The robot puppy's eyes glow through one tinted window across its face. That window also keeps two loose eye masks in their seats, and nothing that holds it may show.

Datum: the head's centre, with -y forward and z up. The front shell is round, radius 26.5 mm at the middle and 30 mm up to the crown. It has a recess 0.8 mm deep, 46.6 wide and 21.4 high, from z = -6.4 to 15. A muzzle bulges through the lower middle of it, up to z = 0.2 at the shell's surface.

Two slots 6.1 mm wide lie on the centre line, with top edges at z = 10.6 and 4.2 and heights of 1.7 and 2.7. Flats behind them are at y = -22.1 and -23.6. Near each end, at x = ±21.35, z = 6.3, a notch 1.7 × 2.4 mm goes through the shell along y. The toy may fall 850 mm onto a hard floor. Quantity: 200,000 a year.

Polycarbonate is clear, takes a tint and withstands the fall better than acrylic. The visor is injection moulded, 1.3 mm thick: 0.8 fills the recess and 0.5 stands proud. A gap of 0.1 mm all round takes up scatter, and the lower edge is cut to the muzzle's bulge. For this gap the outline is moved in square to the recess's wall. Shrunk toward one point, it would leave only about 0.04 mm where the top edge slants up over the eyes and along the lower edge beside the muzzle, which is too little between two mouldings. At the ends the wall flares by about 44°, so there the outline moves in by 0.14 mm in any plane square to y; 0.1 mm would leave a gap of only 0.07 mm.

Screws would show, and glue could creep over the clear face. So two tabs, 5.9 × 1.3 mm, pass through the slots in the middle. They are moulded straight, and after fitting their ends are heated and pressed into heads 7.1 mm wide and 0.7 high, which catch the flats by 0.5 mm at each side.

That holds the middle only. The ends wrap far round the head and could spring outward, so each has a lug of 1.1 × 2.2 mm that enters its notch along y. The lugs and tabs all point the same way, so the visor goes on in one straight push.

CAD program (FreeCAD, mm):

```python
"""Visor."""

import math
import FreeCAD as App
import Part
from FreeCAD import Vector

DRAFT = 0.5
HEAD_WALL, SKULL_R, CROWN, JOWL, JOWL_FULL = 2, 26.5, 30, 21.5, 2.7
RECESS, VISOR_PROUD, VISOR_GAP, VISOR_FOCUS = 0.8, 0.5, 0.1, Vector(0, 12, 4)
VISOR_EDGE = [(0, 11.2), (3, 11.4), (6, 12.4), (10, 14.1), (14.3, 15), (17.8, 14.2), (20.6, 11.7), (22.5, 7.6), (23.3, 2.7), (22.9, -1.4), (21.3, -4.5), (18.7, -6.1), (15.3, -6.4), (9, -5.5), (0, -5)]
SLOTS = [(10.6, 1.7, -22.1), (4.2, 2.7, -23.6)]
TAB_W, TAB_T, STAKE_LAP, STAKE_H = 5.9, 1.3, 0.6, 0.7
LUG_X, LUG_Z, LUG_W, LUG_H, LUG_END = 21.55, 6.3, 1.1, 2.2, -9.8
MUZZLE_BASE = -15.5
MUZZLE_TIP = -31.5
MUZZLE_HALF = 16.6
MUZZLE_CHIN, MUZZLE_TOP, MUZZLE_WIDEST, MUZZLE_PEAK = -20.1, 1.7, -11.3, -7.5


def sin(angle):
    return math.sin(math.radians(angle))


def cos(angle):
    return math.cos(math.radians(angle))


def rib(at, length, depth, t, draft=DRAFT):
    """A rib or pad, length (upright) by t at its free face, that thickens forward."""
    more = depth * math.tan(math.radians(draft))
    x, z = t / 2, length / 2
    return Part.makeWedge(at.x - x - more, at.y - depth, at.z - z - more, at.z - z, at.x - x,
                          at.x + x + more, at.y, at.z + z + more, at.z + z, at.x + x)


def lofted(wires, ruled=False):
    return Part.makeLoft(wires, True, ruled, False, 8)


def full(s, n):
    """The superellipse of exponent n: 2 is round, more is fuller."""
    return (1 - abs(s) ** n) ** (1 / n)


def on_unit(angle, n):
    size = (abs(cos(angle)) ** n + abs(sin(angle)) ** n) ** (1 / n)
    return cos(angle) / size, sin(angle) / size


def oval(y, x0, x1, z0, z1, widest, above=2.0, below=2.0):
    """A smooth closed section, square to the spine at y, whose upper and lower halves differ in height and fullness."""
    units = [on_unit(a, above if 0 < a < 180 else below) for a in range(-90, 270, 18)]
    points = [Vector((x0 + x1) / 2 + (x1 - x0) / 2 * c, y, widest + (z1 - widest if s > 0 else widest - z0) * s) for c, s in units]
    curve = Part.BSplineCurve()
    curve.interpolate(Points=points, PeriodicFlag=True, Parameters=[float(i) for i in range(len(points) + 1)])
    return Part.Wire([curve.toShape()])


def skull_r(z):
    return SKULL_R * (full(z / CROWN, 2) if z > 0 else full(z / JOWL, JOWL_FULL))


def skull_profile(grow):
    """Half of the head's outline, from the neck to the crown."""
    units = [on_unit(a, 2 if a > 0 else JOWL_FULL) for a in range(-90, 91, 15)]
    points = [Vector((SKULL_R + grow) * c, 0, ((CROWN if s > 0 else JOWL) + grow) * s) for c, s in units]
    line = Part.BSplineCurve()
    line.interpolate(Points=points, InitialTangent=Vector(1, 0, 0), FinalTangent=Vector(-1, 0, 0))
    return Part.Face(Part.Wire([line.toShape(), Part.LineSegment(points[-1], points[0]).toShape()]))


def skull(grow=0.0):
    """The front half of the head, grown by so much."""
    return skull_profile(grow).revolve(Vector(0, 0, 0), Vector(0, 0, -1), 180)


def snout(grow=0.0):
    """The muzzle's bulge, grown by so much."""
    sections = []
    for s in (sin(a) for a in range(0, 85, 12)):
        half, chin, top = ((reach + grow - 0.5 * s) * full(s, n) for reach, n in ((MUZZLE_HALF, 2.5), (MUZZLE_PEAK - MUZZLE_CHIN, 3.1), (MUZZLE_TOP - MUZZLE_PEAK, 2.9)))
        widest = MUZZLE_PEAK - chin + (chin + top) * (MUZZLE_WIDEST - MUZZLE_CHIN) / (MUZZLE_TOP - MUZZLE_CHIN)
        base = MUZZLE_BASE + abs(grow) / 3
        sections.append(oval(base + (MUZZLE_TIP - grow - base) * s, -half, half, MUZZLE_PEAK - chin, MUZZLE_PEAK + top, widest, 1.9, 2.25))
    return lofted(sections)


def visor_cone(grow=0.0):
    """The visor's outline, flaring forward so that its edge stands nearly square to the skull; it grows square to its own flaring wall."""
    half = [Vector(x, -math.sqrt(skull_r(z) ** 2 - x * x), z) - VISOR_FOCUS for x, z in VISOR_EDGE]
    rays = half[::-1] + [Vector(-ray.x, ray.y, ray.z) for ray in half[1:-1]]
    normals = [(after - before).cross(ray).normalize() for before, ray, after in zip(rays[-1:] + rays[:-1], rays, rays[1:] + rays[:1])]
    sections = []
    for y in (-3, -33):
        # each point stays in its plane, so it moves further where the wall flares more
        points = [VISOR_FOCUS + ray * ((y - VISOR_FOCUS.y) / ray.y) + Vector(n.x, 0, n.z) * (grow / (1 - n.y ** 2)) for ray, n in zip(rays, normals)]
        curve = Part.BSplineCurve()
        curve.interpolate(Points=points, PeriodicFlag=True)
        sections.append(Part.Wire([curve.toShape()]))
    return lofted(sections, ruled=True)


# two tabs, heat-staked behind the bridge, and the lugs that keep its ends down
fittings = []
for top, _, y in SLOTS:
    z = top - 0.1 - TAB_T / 2
    head_w, head_t = TAB_W + 2 * STAKE_LAP, TAB_T + 2 * STAKE_LAP
    tab = Part.makeBox(TAB_W, 8, TAB_T, Vector(-TAB_W / 2, y - 8, z - TAB_T / 2))
    head = Part.makeBox(head_w, STAKE_H, head_t, Vector(-head_w / 2, y, z - head_t / 2))
    fittings.append(tab.fuse(head))
for side in (1, -1):
    lug = rib(Vector(side * LUG_X, LUG_END, LUG_Z), LUG_H, 8, LUG_W)
    fittings.append(lug.cut(skull(-HEAD_WALL - VISOR_GAP)))
fittings = fittings[0].multiFuse(fittings[1:]).common(skull(-RECESS / 2))

visor = visor_cone(-VISOR_GAP).common(skull(VISOR_PROUD)).cut(skull(-RECESS)).cut(snout(VISOR_GAP))

result = visor.fuse(fittings).removeSplitter()
Part.show(result)
```
